We weld our own flameproof boxes for truck electrics. This note covers the long wall that has no cable entries; three go into each truck, 120 a year.

The room inside a box is 390 long, 290 deep and 180 high. The wall stands on a base plate, under a lid flange, and between two end walls whose inner faces are 390 apart, and which reach 12 beyond the room at this wall. All of these are welded structural steel. The base reaches 20 beyond the room at this wall, and the weld along the outside needs some of that.

Every box is proved at 10 bar inside, and an explosion must not open it or leave it bulged.

At 10 bar each square millimetre carries 1 N. The wall is held along all four edges, and the short way, 180, does most of the work. As a strip held fast at both ends it sees 1 × 180²/12 = 2,700 N mm for each millimetre of length. With 12 mm of thickness that is 2,700 / (12²/6) = 113 MPa. If the welds gave no fixity at all, it would be 169. Both are well inside S355, so the wall springs back after the test.

Twelve millimetres also leave 8 of the base's overhang for the outer weld. The piece is a rectangle, 390 × 180, laser cut to fit between the end walls. Its outer face comes flush with their edges, so a simple fillet fits inside each corner, but none can be laid outside. Square ends would leave the outer seam no groove, so each short end has a 5 × 45° bevel along its outer edge, which is filled from outside. The two ends are alike, so the piece serves on either long side of a box, turned with its bevels outward. It has no holes, so there is no flame path to check, and it is painted once the box is welded.

The part in OpenSCAD (millimetres):

```openscad
// Box side, drawn lying flat: y is the height above the underside of the base plate, which is 15 thick.

$fn = 96;

BOX_BASE_T = 15;
BOX_ROOM = [390, 290, 180];
BOX_WALL = 12;
END_BEVEL = 5;  // at 45 degrees, the groove for the outer corner weld
FLANGE_Z = BOX_BASE_T + BOX_ROOM[2];

// The wall's section across its height; the top is the wall's outer face
module section() {
    x = BOX_ROOM[0] / 2;
    polygon([
        [-x, 0],
        [x, 0],
        [x, BOX_WALL - END_BEVEL],
        [x - END_BEVEL, BOX_WALL],
        [-x + END_BEVEL, BOX_WALL],
        [-x, BOX_WALL - END_BEVEL]
    ]);
}

module side() {
    translate([0, FLANGE_Z, 0])
        rotate([90, 0, 0])
            linear_extrude(height = FLANGE_Z - BOX_BASE_T)
                section();
}

side();
```
